One of two uprights of a 58 kg benchtop mill. Datum: lower rear corner; (y forward, z up), mm. 300 a year.

- Bed: M5 at y 65.5, 136.5, 207.5, 278.5; dowels y 101, 312; z 71.
- Beam: M5 (7.5, 291.5), (7.5, 408.5), (19, 302), (19, 398); dowels (7, 302), (7, 398).
- Console: slopes 43° from (346, 151) to (458, 47); M4 (367, 121), (418, 73).
- Front plate: M4 (450, 20).
- Outside: NEMA 23 motor at (29, 350); 30 cable hole (24, 123); duct posts M3 (24, 58), (24, 245).
- Underneath: M6 feet y 28, 435; floor M4 y 143, 323.
- Covers: rear M3 z 16, 84; top M4 y 25, 48, at z 419.5; front M3 z 312, 388, at y 59.5.
- The head sweeps over it above z 289, from y 63 forward. Hands need low access in front.

The plate squares the frame and carries threads in four of its edges, so it has to be thick and flat. I use 6061-T6, plasma-cut from 20 mm plate, then milled on both faces and round the edge to 18 mm, with the edge holes drilled in a jig and the whole powder coated. Threads, dowel holes and slots, the motor's pilot and the faces where bed, beam, console, front plate and motor bear are masked: the coat is some 0.06 to 0.1 mm thick, and the dowel holes are reamed only 0.02 mm over size.

At 18 mm an M6 foot stud sits in the middle of the lower edge with 6 mm of metal on each side. The screws into bed, beam and console clamp 12 mm, and their heads sink into the other 6 mm.

The upright is 59.5 mm deep. From it the edge falls at 42° to a low front at z 151, which opens the table to the hands and stays under the passing head, with about 2 mm to spare at the upper bend. Both bends have a 15 mm radius.

For each pair of dowels there is a reamed hole and a slot, so bed and beam sit square though their pitch may stray. The motor's pilot is bored right through.

CAD program (build123d, mm):

```python
"""Duct side plate, in the machine's axes: the brief's datum, the lower rear corner, lies at y = -183, z = 17.

The plate spans x = 157 to 175, with its outside toward +x.
"""

import math
from typing import NamedTuple
from build123d import *

X, Y, Z = Vector(1, 0, 0), Vector(0, 1, 0), Vector(0, 0, 1)
BOTH = (-1, 1)
CUT, FLIP = Mode.SUBTRACT, Rot(180, 0, 0)
CAP = "Cap screw"
BUTTON = "Button screw"
PAN = "Pan screw"
FLUSH = "Countersunk screw"
PITCH = {3: 0.5, 4: 0.7, 5: 0.8, 6: 1.0, 8: 1.25}
CLEARANCE = {3: 3.4, 4: 4.5, 5: 5.5, 6: 6.6}
COUNTERBORE = {3: 6.5, 4: 8, 5: 10, 6: 11}
LEAD_IN = 0.5


def on(normal, points):
    """Places at the points, each with its z along the normal."""
    return [Plane(origin=point, z_dir=normal).location for point in points]


def grid(xs, ys, zs):
    return [(x, y, z) for x in xs for y in ys for z in zs]


def pair(half, middle=0):
    return (middle - half, middle + half)


def lifted(places, by):
    return [place * Pos(0, 0, by) for place in places]


def flipped(places):
    return [place * FLIP for place in places]


def toward(place, axis=Z):
    return ((place * Pos(axis)).position - place.position).normalized()


class Screws(NamedTuple):
    """Like screws or studs. Their places lie on the face that holds them, z toward the head or nut."""

    kind: str
    m: int
    length: int
    grip: float
    places: list

    def at(self, *frames):
        return self._replace(places=[frame * place for frame in frames for place in self.places])


SHEET = 1.5  # covers, bent with an inner radius of one thickness
FLOOR_Z, FLOOR_T = 15, 2
SOLE_Z = FLOOR_Z + FLOOR_T
SIDE_IN, SIDE_T = 157, 18
SIDE_OUT, SIDE_MID = SIDE_IN + SIDE_T, SIDE_IN + SIDE_T / 2
SIDE_REAR, SIDE_LOW, SIDE_TOP = -183, 168, 436.5
UPRIGHT_FRONT, KINK_Y, SIDE_SLOPE, KINK_R = -123.5, 28, 42, 15
CONSOLE_Y, CONSOLE_TILT, CONSOLE_LENGTH, CONSOLE_T = 163, 43, 153, 15
CONSOLE = Pos(0, CONSOLE_Y, SIDE_LOW) * Rot(-CONSOLE_TILT, 0, 0)  # y runs down the slope
_, FRONT_Y, FRONT_TOP = (CONSOLE * Pos(0, CONSOLE_LENGTH, 0)).position
BED_Y = -11
BED_MID = 88
BED_SCREW_PITCH = 71
DOWEL_D = 6
DOWEL_L = 16
DOWEL_FIT = 0.02  # dowel-pin reamers are so much under and over size
FEET = on(-Z, grid(pair(SIDE_MID), (-155, 252), [SOLE_Z]))
FOOT_STUD = 14
CABLE_PORT, CABLE_PORT_D = (SIDE_OUT, -159, 140), 30  # from the base into the duct
MOTOR_HOLES = 47.14
MOTOR_PILOT = 38.1
MOTOR_FLANGE = 5
X_AXIS_Y = -154
X_AXIS_Z = 367
X_DRIVE = Plane((SIDE_OUT, X_AXIS_Y, X_AXIS_Z), Z, -X).location
DUCT_FRONT = -135


def sides(x, points):
    """Places on both flanks, at (y, z), pointing outward."""
    return [place for s in BOTH for place in on(s * X, [(s * x, y, z) for y, z in points])]


BED_SCREWS = Screws(CAP, 5, 25, 12, sides(SIDE_IN, [(BED_Y + (k - 1.5) * BED_SCREW_PITCH, BED_MID) for k in range(4)]))
BEAM_SCREWS = Screws(CAP, 5, 25, 12, sides(SIDE_IN, [(y, z) for y, half in ((-175.5, 58.5), (-164, 48)) for z in pair(half, X_AXIS_Z)]))
BED_DOWELS = sides(SIDE_IN, [(y, BED_MID) for y in (-82, 129)])
BEAM_DOWELS = sides(SIDE_IN, [(-176, z) for z in pair(48, X_AXIS_Z)])
CONSOLE_SCREWS = Screws(CAP, 4, 20, 12, sides(SIDE_IN, [(s, -CONSOLE_T / 2) for s in (36, 106)]))
FRONT_SCREWS = Screws(CAP, 4, 20, 12, sides(SIDE_IN, [(FRONT_Y - CONSOLE_T / 2, 37)]))
FLOOR_SCREWS = Screws(BUTTON, 4, 10, FLOOR_T, on(-Z, grid(pair(SIDE_MID), (-40, 140), [SOLE_Z]) + grid(pair(80), [FRONT_Y - CONSOLE_T / 2], [SOLE_Z])))
TAB_SCREWS = Screws(PAN, 3, 8, SHEET, on(-Y, grid(pair(SIDE_MID), [SIDE_REAR], (33, 101))))
TOP_SCREWS = Screws(PAN, 4, 10, SHEET, on(Z, grid(pair(SIDE_MID), (-158, -135), [SIDE_TOP]) + [(0, -168, SIDE_TOP)]))
WAY_SCREWS = Screws(BUTTON, 3, 8, SHEET, on(Y, grid(pair(SIDE_MID), [UPRIGHT_FRONT], pair(38, X_AXIS_Z))))
DUCT_POSTS = on(X, grid([SIDE_OUT], [(SIDE_REAR + DUCT_FRONT) / 2], (75, 262)))
MOTOR_SCREWS = Screws(CAP, 4, 12, MOTOR_FLANGE, on(-Z, grid(pair(MOTOR_HOLES / 2), pair(MOTOR_HOLES / 2), [0])))


def rod(places, d, start, end, mode=Mode.ADD):
    """A cylinder along each place's z."""
    with Locations(*lifted(places, (start + end) / 2)):
        Cylinder(d / 2, abs(end - start), mode=mode)


def taper(places, d_start, d_end, start, end, mode=CUT):
    with Locations(*lifted(places, (start + end) / 2)):
        Cone(d_start / 2, d_end / 2, end - start, mode=mode)


def seat(places, d, depth):
    """A bore that something fits, with its lead-in."""
    rod(places, d, -depth, 0, CUT)
    taper(places, d, d + 2 * LEAD_IN, -LEAD_IN, 0)


def hole_and_slot(dowels, d, depth):
    """Takes a pair of dowels: a reamed hole, and a slot that points at it, so that their pitch may stray."""
    first, second = flipped(dowels)
    seat([first], d + DOWEL_FIT, depth)
    extrude(slots([Plane(second.position, second.position - first.position, toward(second))], d + 2, d + DOWEL_FIT), -depth, mode=CUT)


def tap_holes(places, m, depth):
    rod(places, m, -depth, 0, CUT)
    rod(places, m - PITCH[m], -depth - 2 * PITCH[m], 0, CUT)


def tap(screws, through=0):
    """Tapped holes: through a wall of that thickness, or blind, 1.5 pitches past the tip."""
    if through:
        rod(screws.places, screws.m, -through, 0, CUT)
    else:
        tap_holes(screws.places, screws.m, math.ceil(2 * (screws.length - screws.grip + 1.5 * PITCH[screws.m])) / 2)


def clear(screws, sunk=0):
    """Clearance holes through the grip, counterbored by sunk or countersunk as the head needs."""
    rod(screws.places, CLEARANCE[screws.m], 0, screws.grip, CUT)
    if sunk:
        rod(screws.places, COUNTERBORE[screws.m], screws.grip, screws.grip + sunk, CUT)
    if screws.kind == FLUSH:
        taper(screws.places, screws.m, 2.24 * screws.m, screws.grip - 0.62 * screws.m, screws.grip)


def slots(places, length, width, rotation=0):
    with BuildSketch(*places) as sketch:
        SlotOverall(length, width, rotation=rotation)
    return sketch.sketch


def outline(plane, points, radii=None):
    """A sketch of a polygon; radii rounds the corners with those numbers."""
    with BuildSketch(plane) as sketch:
        Polygon(*points, align=None)
        for k, radius in (radii or {}).items():
            fillet(sketch.vertices().sort_by_distance(points[k])[0], radius)
    return sketch.sketch


def side_plate(side):
    """What both side plates share: the outline, and the holes for bed, beam, console, floor and covers."""
    kink_z = SIDE_LOW + (KINK_Y - UPRIGHT_FRONT) * math.tan(math.radians(SIDE_SLOPE))
    corners = [(SIDE_REAR, SOLE_Z), (FRONT_Y, SOLE_Z), (FRONT_Y, FRONT_TOP), (CONSOLE_Y, SIDE_LOW), (KINK_Y, SIDE_LOW),
               (UPRIGHT_FRONT, kink_z), (UPRIGHT_FRONT, SIDE_TOP), (SIDE_REAR, SIDE_TOP)]
    with BuildPart() as plate:
        extrude(outline(Plane.YZ.offset(side * SIDE_MID), corners, {4: KINK_R, 5: KINK_R}), SIDE_T / 2, both=True)
        for screws in (BED_SCREWS, BEAM_SCREWS, CONSOLE_SCREWS.at(CONSOLE), FRONT_SCREWS):
            clear(screws, sunk=SIDE_T - screws.grip)
        for dowels in (BED_DOWELS, BEAM_DOWELS):
            hole_and_slot([place for place in dowels if place.position.X * side > 0], DOWEL_D, DOWEL_L / 2 + 2)
        for screws in (FLOOR_SCREWS, TAB_SCREWS, TOP_SCREWS, WAY_SCREWS):
            tap(screws)
        tap_holes(FEET, 6, FOOT_STUD)
    return plate.part


with BuildPart() as plate:
    add(side_plate(1))
    seat([X_DRIVE * FLIP], MOTOR_PILOT, SIDE_T)  # NEMA 23 pilot
    tap(MOTOR_SCREWS.at(X_DRIVE))
    rod(on(X, [CABLE_PORT]), CABLE_PORT_D, -SIDE_T, 0, CUT)
    tap_holes(DUCT_POSTS, 3, 7)

result = plate.part
```
